- Rigid thumb inside the soft cover of a prosthetic hand; it pinches against two fingertips.
- Datum: pivot axis, mid-width. Angles run from the back of the hand toward the fingertips, 10° before full closing.
- Frame: walls 26 mm apart. Two 8.5 mm bushes run on the pivot; their 0.4 mm flanges lie between thumb and walls.
- Link: 2.5 mm thick, on the middle plane; its 4 x 8 mm pin sits 15 mm from the pivot at −35°.
- A gear sector passes 3.5 mm from the middle plane, on the index side.
- Rubber pad: begins 46 mm from the pivot at 135°, facing the fingers.
- Travel: 10° closing, 32° opening.
- Load when the hand is forced open: 150 N on the pad, 54 mm from the pivot; 670 N from the link.
- Knocks against furniture; as light as possible; 1,000 a year.

The thumb is a bent lever. A barrel 25 mm wide takes both bushes, and from there the body narrows from 24 to 6.6 mm as it curves up to the pad. Its section is a wide back with a narrower rib toward the palm, 7.4 to 7.6 mm deep over most of its length. About 32 mm from the pad it is still at least 7 mm wide. There 150 N gives 4,800 / 64 = 75 MPa, which leaves 7075-T6 plenty for knocks.

Below the barrel a fork with a 2.7 mm slot holds the link. Its cheek on the index side is only 1.65 mm thick and clears the gear sector by 0.5 mm. The other is 3.65 mm thick and gives the pressed pin most of its grip.

The tip ends in a flat tongue, up to 11.6 mm wide, which backs the rubber pad.

The thumb is milled from a block in two set-ups. The first finishes outline, bores and fork together, so that pivot and link pin lie true to each other.

CAD program (CadQuery, mm):

```python
"""Thumb."""

from math import acos, atan2, cos, degrees, hypot, radians, sin
import cadquery as cq

LEAD = 0.3  # lead-in chamfer of bores and shaft ends


def polar(radius, angle, centre=(0, 0)):
    return centre[0] + radius * cos(radians(angle)), centre[1] + radius * sin(radians(angle))


def bearing_to(a, b):
    return degrees(atan2(b[1] - a[1], b[0] - a[0]))


def span(a, b):
    return hypot(b[0] - a[0], b[1] - a[1])


def seen_from(origin, point):
    return point[0] - origin[0], point[1] - origin[1], *point[2:]


THUMB_PIVOT = (-30, 69)
LEVER, LEVER_ANGLE = 15, -35  # square to the link where the hand pinches
PEG_PRESS = 0.02
DIGITS_W = 25
FINGER_EDGE = 1
THUMB_ROWS = [(-30.5, 69, 85, 7.6, 24), (-38, 70.5, 72, 7.6, 21), (-45, 74.2, 52, 7.6, 14), (-51.5, 80.3, 40, 7.4, 9.4),
              (-56.5, 87, 33, 7.4, 8), (-60.5, 94, 20, 6.6, 7.2), (-62.6, 101, 6, 5.4, 6.6)]
THUMB_STEP = 1.2
THUMB_BARREL_R, FORK_R, FORK_SLOT, FORK_FLOOR = 5.2, 3.8, 2.7, 8.5
FORK_NEAR, FORK_FAR = 3, 5  # from the link's middle: the sector passes the thin cheek, and the thick one grips the pressed pin
THUMB_TONGUE_ROWS = [(0, 0.4, 4.4, 6.4), (5, 0.7, 3.4, 10.2), (10, 1.2, 2.4, 11.6), (13, 1.5, 1.8, 8.2)]
PIN_D = 4
PIVOT_BUSH_D = 8.5


def outline(corners, plane):
    """A polygon whose corners (x, y, radius) are rounded where they have a radius."""
    points = [c[:2] for c in corners]
    sketch = cq.Sketch().polygon([*points, points[0]])
    for x, y, *radius in corners:
        if radius:
            sketch = sketch.reset().vertices(cq.selectors.NearestToPointSelector((x, y, 0))).fillet(radius[0])
    return sketch.reset().faces().val().outerWire().moved(plane.location)


def tangent_points(a, ra, b, rb, side):
    """Where a belt over two circles touches them, on the left (1) or right (-1) going from a to b."""
    angle = bearing_to(a, b) + side * degrees(acos((ra - rb) / span(a, b)))
    return polar(ra, angle, a), polar(rb, angle, b)


def arm(a, ra, b, rb, bottom, top):
    """Two eyes and the web between their tangents."""
    (p, q), (s, t) = tangent_points(a, ra, b, rb, -1), tangent_points(a, ra, b, rb, 1)
    return (
        cq.Workplane("XY", origin=(0, 0, bottom))
        .moveTo(*p)
        .lineTo(*q)
        .threePointArc(polar(rb, bearing_to(a, b), b), t)
        .lineTo(*s)
        .threePointArc(polar(ra, bearing_to(b, a), a), p)
        .close()
        .extrude(top - bottom)
    )


def seat(d, bottom, top, lead=LEAD):
    """What a reamer and its countersinks take out between two faces."""
    r = d / 2
    return (
        cq.Workplane("XZ")
        .polyline([(0, bottom), (r + lead, bottom), (r, bottom + lead), (r, top - lead), (r + lead, top), (0, top)])
        .close()
        .revolve(360, (0, 0, 0), (0, 1, 0))
    )


def tongue(rows):
    """A digit's tip."""
    sections = []
    for z, back, depth, width in rows:
        section = cq.Sketch().rect(depth, width).vertices().fillet(min(FINGER_EDGE, 0.4 * depth)).reset()
        sections.append(section.faces().val().outerWire().moved(cq.Location((back, 0, z))))
    return cq.Solid.makeLoft(sections, True)


def thumb_plane(row):
    """The plane of a section of the thumb: z toward the tip, x toward the back of the thumb."""
    x, y, lean = seen_from(THUMB_PIVOT, row)[:3]
    return cq.Plane(origin=(x, y, 0), xDir=(*polar(1, 180 + lean), 0), normal=(*polar(1, 90 + lean), 0))


def symmetric(half, plane):
    """A section from the corners (x, y, radius) of its half at +y, from +x to -x."""
    return outline([*half, *[(x, -y, *radius) for x, y, *radius in half[::-1]]], plane)


def thumb_section(row):
    """A wide back, and the rib that stands on it."""
    d, w = row[3] / 2, row[4] / 2
    return symmetric([(d, w, 1.2), (0.25 * d, w), (0.25 * d - THUMB_STEP, w - THUMB_STEP, 2.1), (-d, w - THUMB_STEP, 1)], thumb_plane(row))


pin = polar(LEVER, LEVER_ANGLE)

# the fork of the link
slot = (
    cq.Workplane("XY")
    .box(2 * LEVER, 2 * LEVER, FORK_SLOT, centered=(False, True, True))
    .translate((FORK_FLOOR, 0, 0))
    .rotate((0, 0, 0), (0, 0, 1), LEVER_ANGLE)
)
fork = arm((0, 0), THUMB_BARREL_R - 0.4, pin, FORK_R, -FORK_FAR, FORK_NEAR).cut(slot)

tip = cq.Workplane(obj=tongue(THUMB_TONGUE_ROWS).moved(thumb_plane(THUMB_ROWS[-1]).location))
barrel = cq.Workplane("XY").circle(THUMB_BARREL_R).extrude(DIGITS_W / 2, both=True)

result = (
    cq.Workplane(obj=cq.Solid.makeLoft([thumb_section(row) for row in THUMB_ROWS]))
    .union(tip)
    .union(barrel)
    .union(fork)
    .cut(seat(PIVOT_BUSH_D, -DIGITS_W / 2, DIGITS_W / 2, lead=0.2))
    .cut(seat(PIN_D - PEG_PRESS, -FORK_FAR, FORK_NEAR).translate((*pin, 0)))
)
```
